An underwater camera needs a front ring that joins its tube to a clear dome and holds the tilt unit, at 30 bar in sea water. The acrylic dome's flange is 96 mm outside, 76 inside and 5 thick, sealed by an 84 x 2 mm O-ring, and a guard presses it down with six M3 screws that come from behind at radius 53 mm, every 60 degrees from 30; the tilt unit's foot, 73 mm long, stands 21.5 mm behind the flange's back on two M3 screws, 31.5 mm each side of the axis. The tube starts 27.5 mm behind the flange's back, 86 mm outside and 76 in bore, opened to 77.4 for its first 9 mm, with four M4 screws 6 mm in at 45 degrees, and leads pass through to it; 30 a year.

Acrylic stands squeezing far better than bending, so the whole flange lies on a flat land, 96.2 mm across and raised 1.5 mm. The sea presses with 3.0 × π × 48² = 21.7 kN on 1,970 mm² of land, about 11 MPa. The O-ring's groove is cut into that land, 1.5 mm deep, for a 25% squeeze.

Behind it, a recess of 76 mm takes the tilt unit's foot, and a 52 mm bore lets the leads through. The ring left between them holds the M3 threads.

The guard's screws pass a flange 118 mm across. Their heads sink from behind until 7 mm of metal is left to grip. At the back, a 75.9 mm spigot carries a 2 mm O-ring beyond the tube's screw holes.

It is turned from 6061 bar, grooves included; the screw seats are milled, and the whole is anodised.

CAD program (CadQuery, mm):

```python
"""Camera head.

z = 0 is the face round the raised land, 1.5 mm behind the back of the dome's flange; z points forward, to the dome.
x runs through the tilt unit's two screws, and angles count from it.
"""

import cadquery as cq

PITCH = {2: 0.4, 3: 0.5, 4: 0.7, 5: 0.8, 6: 1, 8: 1.25, 10: 1.5, 12: 1.75}
TAP_DRILL = {3: 2.5, 4: 3.3, 5: 4.2, 6: 5, 8: 6.8, 10: 8.5, 12: 10.2}
CLEAR = {3: 3.4, 4: 4.5, 5: 5.5, 6: 6.6, 8: 9, 10: 11, 12: 13.5}
RUN_OUT = 3  # pitches of drilled hole under a blind thread
C05 = 0.5
SLIP = 0.1
SIDES = (-1, 1)
CAN_SCREW_IN, CAN_SCREWS, CAN_SCREW_THREAD = 6, 4, 8.2
GROOVE_W = 2.7
GROOVE_DEEP = 1.5
GROOVE_IN = 11.5
SPIGOT_L, STEP_BACK = 16, 0.2  # a spigot's step stops so far short of its tube's lead-in
RELIEF = (0.7, 9, 11)  # a tube's mouth is so much deeper, this far in, that the O-ring passes the screw holes untouched; its lead-in ends at the last
CAMERA_R = 43
CAMERA_BORE = 76
HEAD_R, HEAD_FLANGE, HEAD_L, HEAD_ROOM_R, HEAD_ROOM_L, HEAD_BORE_R = 59, 12, 26, 38, 20, 26
PORT_DOME_R = 42
PORT_FLANGE_R = 48
LAND_H = 1.5
LAND_R = PORT_FLANGE_R + 0.1
HOOD_SCREW_R = 53
HOOD_SCREWS = 6
HOOD_GRIP = 7
HOOD_HEAD_D = 6.5
MOUNT_SCREW_R = 31.5
MOUNT_THREAD = 6


def ring(inner, outer, z, width):
    """A plain ring that rises from z."""
    return cq.Workplane("XY", origin=(0, 0, z)).circle(outer).circle(inner).extrude(width)


def tapped_hole(d, depth):
    """A blind metric thread with its tap drill's run-out."""
    hole = cq.Workplane("XY", origin=(0, 0, 1)).circle(d / 2).extrude(-(depth + 1))
    pilot = cq.Workplane("XY").circle(TAP_DRILL[d] / 2).extrude(-(depth + RUN_OUT * PITCH[d]))
    return hole.union(pilot)


CAMERA_SPIGOT_R = (CAMERA_BORE - SLIP) / 2
CAMERA_STEP_R = CAMERA_SPIGOT_R + RELIEF[0]
HEAD_GROOVE_Z = -HEAD_L - GROOVE_IN - GROOVE_W

back = -HEAD_L - SPIGOT_L
outside = [
    (CAMERA_SPIGOT_R - C05, back),
    (CAMERA_SPIGOT_R, back + C05),
    # from the spigot to its shoulder, over the step that fills the tube's mouth
    (CAMERA_SPIGOT_R, -HEAD_L - RELIEF[2] + STEP_BACK),
    (CAMERA_STEP_R, -HEAD_L - RELIEF[1] + STEP_BACK),
    (CAMERA_STEP_R, -HEAD_L),
    (CAMERA_R, -HEAD_L),
    (HEAD_R, -HEAD_FLANGE),
    (HEAD_R, -C05),
    (HEAD_R - C05, 0),
    (LAND_R, 0),
    (LAND_R, LAND_H),
]
inside = [
    (HEAD_ROOM_R, LAND_H),
    (HEAD_ROOM_R, -HEAD_ROOM_L),
    (HEAD_BORE_R + C05, -HEAD_ROOM_L),
    (HEAD_BORE_R, -HEAD_ROOM_L - C05),
    (HEAD_BORE_R, back),
]

head = (
    cq.Workplane("XZ")
    .polyline(outside + inside)
    .close()
    .revolve(360, (0, 0, 0), (0, 1, 0))
    .edges(cq.selectors.NearestToPointSelector((0, 0, -HEAD_FLANGE)))
    .fillet(5)
    .cut(ring(PORT_DOME_R, PORT_DOME_R + GROOVE_W, LAND_H - GROOVE_DEEP, GROOVE_DEEP))
    .cut(ring(CAMERA_SPIGOT_R - GROOVE_DEEP, CAMERA_R, HEAD_GROOVE_Z, GROOVE_W))
)

can_screw = (
    tapped_hole(4, CAN_SCREW_THREAD)
    .rotate((0, 0, 0), (0, 1, 0), 90)
    .translate((CAMERA_STEP_R, 0, -HEAD_L - CAN_SCREW_IN))
)
for k in range(CAN_SCREWS):
    head = head.cut(can_screw.rotate((0, 0, 0), (0, 0, 1), 45 + 360 * k / CAN_SCREWS))

head = (
    head.copyWorkplane(cq.Workplane(cq.Plane((0, 0, -HEAD_L), (1, 0, 0), (0, 0, -1))))
    .polarArray(HOOD_SCREW_R, 30, 360, HOOD_SCREWS)
    .cboreHole(CLEAR[3], HOOD_HEAD_D, HEAD_L - HOOD_GRIP)
)

for side in SIDES:
    head = head.cut(tapped_hole(3, MOUNT_THREAD).translate((side * MOUNT_SCREW_R, 0, -HEAD_ROOM_L)))

result = head
```
